Fingers and glue must stay out of the lifting drive in our robot's head. Design the front cover, 300 a year.

Datum: the head's centre line for width, the housing's back face for distance forward, the underside of the lower end piece for height. The two end pieces stand 297 apart over their outer faces. Each has a tongue 72.2 wide whose front is 53.5 forward, with M3 threads at ±15 across, at heights 4.5 and 292.5.

The housing's side walls end 27.5 forward. In front of them a slide 8 thick moves 100 up and down behind the cover, down to 8 above the lower end piece; its front face is 37 forward. Two cheeks on it pass the cover's sides, their inner faces at ±40. They carry a tool plate that passes in front, its back face 58 forward, over heights up to 224. Nothing may touch. The cover carries no load but is wiped with solvent.

The moving parts leave a U-shaped space of constant section, so I make a channel in extruded 6063-T6, sawn to 297 mm, drilled, tumbled and anodised. A folded sheet would have rounder corners and looser widths in a place with 1 mm to spare.

The channel is 78 mm wide, 1 mm clear of each cheek. Its front lies 56 mm forward, which leaves 2 mm to the tool plate, and its rear edges stop 1.5 mm short of the slide. The 2.5 mm wall fits over the end pieces' tongues with 0.4 mm play on each side.

The tool plate passes over the lower screws. A button head would stand 1.65 mm proud in a 2 mm gap, so those two holes are countersunk. The upper pair is out of its way and has plain holes. Two fine lines run down the front.

The cover alone does not keep fingers out. Between its rear edges and the housing's side walls an 11 mm slot stays open on each side, and the slide needs 8 mm of it, so the channel cannot close it. Glue from the syringe in front has no straight way in, but a fingertip fits, and can be crushed where the slide comes within 8 mm of the lower end piece. Before the robot is run, it must stand in a closed guard, with the door's switch wired to the robot's guard socket in place of the link plug. The robot still lacks this guard and its switch, and I ask its designer for both. Inside, the guard is 600 wide, 700 deep and 650 high, so that head, table and the air hose's loop clear it over their whole travel. The dispensing controller stands 3.5 mm beside the robot and must move out, to stand outside the guard. Its air hose and the robot's rear leads pass the guard's walls in bushes that fit them closely. Its front stands behind the robot's buttons, which keeps the stop button in reach. No opening in it is wider than 6 mm or nearer than 10 mm to a moving part (ISO 13857). When the door opens, the guard socket's circuit cuts the motors' supply and closes the lifting drive's brake.

CAD program (build123d, mm):

```python
"""Z cover. y runs backward from its front face, which lies 56 forward of the housing's back; z = 0 is 148 above its lower end."""

import math
from build123d import *

BACK = (0, 1, 0)
CUT = Mode.SUBTRACT
CLEAR = {3: 3.4, 4: 4.5, 5: 5.5, 6: 6.6, 8: 9}


def both(a):
    return (-a, a)


def grid(xs, ys):
    return [(x, y) for x in xs for y in ys]


def at_y(y, spots):
    return [(x, y, z) for x, z in spots]


HOUSING_Z = (-140, 141)
Z_CAP_T = 8
Z_COVER_W, Z_COVER_Y, Z_COVER_WALL, Z_COVER_SCREW_XS, Z_COVER_SCREW_IN = 78, (-56, -38.5), 2.5, both(15), 4.5


def outline(corners):
    """A closed outline through (x, y) corners; a third number rounds that corner."""
    spots, path = [Vector(c[0], c[1]) for c in corners], []
    for k, corner in enumerate(corners):
        p, r = spots[k], corner[2] if len(corner) > 2 else 0
        a, b = (spots[k - 1] - p).normalized(), (spots[(k + 1) % len(spots)] - p).normalized()
        half = math.radians(a.get_angle(b)) / 2
        path.append([p + a * (r / math.tan(half)), p + (a + b).normalized() * (r / math.sin(half) - r), p + b * (r / math.tan(half))] if r else [p])
    with BuildSketch() as sketch:
        with BuildLine():
            for here, ahead in zip(path, path[1:] + path[:1]):
                if len(here) == 3:
                    ThreePointArc(*here)
                if (here[-1] - ahead[0]).length > 1e-6:
                    Line(here[-1], ahead[0])
        make_face()
    return sketch.sketch


def symmetric(half):
    return half + [(-c[0], *c[1:]) for c in reversed(half) if c[0]]


def prism(shape, axis, span, mode=Mode.ADD):
    """Extrudes a sketch or a list of corners along "x" (drawn in y, z), "y" (in x, z) or "z" (in x, y)."""
    plane = {"x": Plane.YZ.offset(span[0]), "y": Plane.XZ.offset(-span[1]), "z": Plane.XY.offset(span[0])}[axis]
    extrude(plane * (outline(shape) if isinstance(shape, list) else shape), amount=span[1] - span[0], dir=plane.z_dir, mode=mode)


def pegs(points, way, d, length, mode=Mode.ADD):
    with Locations(*[Plane(p, z_dir=way).location for p in points]):
        Cylinder(d / 2, length, align=(Align.CENTER, Align.CENTER, Align.MIN), mode=mode)


def drill(points, way, d, depth):
    pegs(points, way, d, depth, CUT)


def lead_in(points, way, d):
    with Locations(*[Plane(p, z_dir=way).location for p in points]):
        Cone(d / 2, 0, d / 2, align=(Align.CENTER, Align.CENTER, Align.MIN), mode=CUT)


def countersink(points, way, m, depth):
    drill(points, way, CLEAR[m], depth)
    lead_in(points, way, 2.24 * m)  # ISO 10642 head


def z_cover_section():
    w, t, d = Z_COVER_W / 2, Z_COVER_WALL, Z_COVER_Y[1] - Z_COVER_Y[0]
    return outline(symmetric([(29.2, 0), (30, 0.5), (30.8, 0), (w, 0, 2.5), (w, d, 0.8), (w - t, d, 0.8), (w - t, t, 0.8)]))


def z_cover_screws(top):
    beyond = Z_CAP_T - Z_COVER_SCREW_IN
    return at_y(0, grid(Z_COVER_SCREW_XS, (HOUSING_Z[1] + beyond if top else HOUSING_Z[0] - beyond,)))


with BuildPart() as cover:
    prism(z_cover_section(), "z", (HOUSING_Z[0] - Z_CAP_T, HOUSING_Z[1] + Z_CAP_T))
    drill(z_cover_screws(top=True), BACK, 3.8, Z_COVER_WALL)
    countersink(z_cover_screws(top=False), BACK, 3, Z_COVER_WALL)  # the tool plate passes over these

result = cover.part
```
